Two upright steel tines form a fork that catches a fruit bunch by its stalk. Each tine gets one of these parts on its inner side. Here x counts from the fork's centre plane and z is height.

- The tine is a 6 mm rod of 42CrMo4, held at its foot in a steel plug that reaches from z = 414 to 432. Its centre line runs up at x = 11.5 to z = 526, slants to x = 22 at z = 544 and goes on upright to z = 604; the bends have a 9 mm radius.
- The stalk, 12 to 18 mm thick, comes down between the tines from above, square to the fork's plane.
- It mustn't slip back up when the robot jolts, nor fall through.
- A bunch of 15 kg hangs on the pair.
- The part is joined to the tine, and then the whole fork is hardened.
- 3,000 a year; left and right should be the same piece.

A flat plate serves both tines, since it can be turned over. I cut it by laser from 2 mm C45, which can be welded with care and hardens together with the rod.

Its back follows the tine's inner edge, bends included, so there is a long seam to weld. The front has eleven barbs, 5.2 mm apart. Each slopes inward on the way down and, but for the lowest, steps back by 4 mm underneath: the stalk slides in easily. If it jolts up against one side, the tips can only bite its skin, since a round stalk sinks just 0.3 to 0.5 mm between two of them. Across the pair the gap goes from 28 mm at the top to 20 mm at each barb's tip, so an 18 mm stalk passes.

Below the barbs the gap narrows from 20 mm to nothing: the ledges of the two jaws meet on the fork's centre plane. There a weld, 4 mm high and through the plate's full thickness, joins them before the fork is hardened. These faces lie 45° off the vertical, so the stalk also pushes the tines apart, and the weld ties them. A flatter step would push less, but thick and thin stalks would then come to rest less firmly centred. How far the tines spread above the weld, and how well the barbs hold a stalk, above all a thin one, has to be tested.

Shorter ledges, 9 mm apart and with faces 28° off the vertical, would drop a 12 mm stalk with 15 kg on it. Each face would carry 74 N and be pushed outward with 136 N without friction, or 73 N at a friction of 0.3. That would act 99 mm above the plug and bend each tine out by about 3.2 or 1.6 mm, while 1.5 mm is enough to let the stalk through. Where the ledges meet, each still carries 74 N, 7.2 mm inside the tine's centre line. That bends the weld by 530 N mm at the most, or 100 N/mm² on its 4 x 2 mm, which is little for this steel. If the weld ever broke, the tines would spread by about 1.8 mm a side without friction, and the stalk would still lie on both faces, which it leaves only at 4.3 mm. Whether the barbs will do is open until they are tested: even an 18 mm stalk has 1 mm free on each side between their tips, so one that jolts straight up touches neither, and only its weight keeps it down.

The model, in OpenSCAD:

```openscad
// Jaw, drawn flat: x counts from the fork's centre plane, y is the height (the brief's z), and the plate's thickness runs along z.

$fn = 96;

SHEET = 2;
TINE_D = 6;
TINE_R = 9;
TINE = [[11.5, 526], [22, 544]];  // the tine's two bends beside the jaw, on its middle line
JAW_Z = [536, 598];
JAW_W = 9;
JAW_TEETH = 12;
JAW_TOOTH = 4;
JAW_LEDGE = [0, 530, 526];  // the ledge: its tip (on the centre plane, welded to the other jaw's), top and underside

// Points on an arc, both ends included.
function arc(centre, radius, from, to) =
    let (steps = ceil($fn * abs(to - from) / 360))
    [for (k = [0:steps])
        let (a = from + (to - from) * k / steps)
        centre + radius * [cos(a), sin(a)]];

module jaw_face() {
    tip = JAW_LEDGE[0];
    top = JAW_LEDGE[1];
    under = JAW_LEDGE[2];

    // The jaw's back follows the tine's inner side round both bends.
    turn = atan2(TINE[1][0] - TINE[0][0], TINE[1][1] - TINE[0][1]);
    reach = TINE_R * tan(turn / 2);
    bends = concat(
        arc(TINE[0] + [TINE_R, -reach], TINE_R + TINE_D / 2, 180, 180 - turn),
        arc(TINE[1] + [-TINE_R, reach], TINE_R - TINE_D / 2, -turn, 0)
    );

    back = TINE[1][0] - TINE_D / 2;
    front = back - JAW_W;
    pitch = (JAW_Z[1] - JAW_Z[0]) / JAW_TEETH;
    teeth = [
        for (k = [0:JAW_TEETH - 2])
            let (z = JAW_Z[1] - k * pitch)
            each [
                [front + JAW_TOOTH, z],
                [front, z - pitch + 0.5],
                [front, z - pitch]
            ]
    ];

    polygon(concat(
        [[TINE[0][0] - TINE_D / 2, under - 6]],
        bends,
        [[back, JAW_Z[1]]],
        teeth,
        [
            [front, JAW_Z[0] + pitch - 1],
            [tip, top],
            [tip, under]
        ]
    ));
}

linear_extrude(SHEET)
    jaw_face();
```
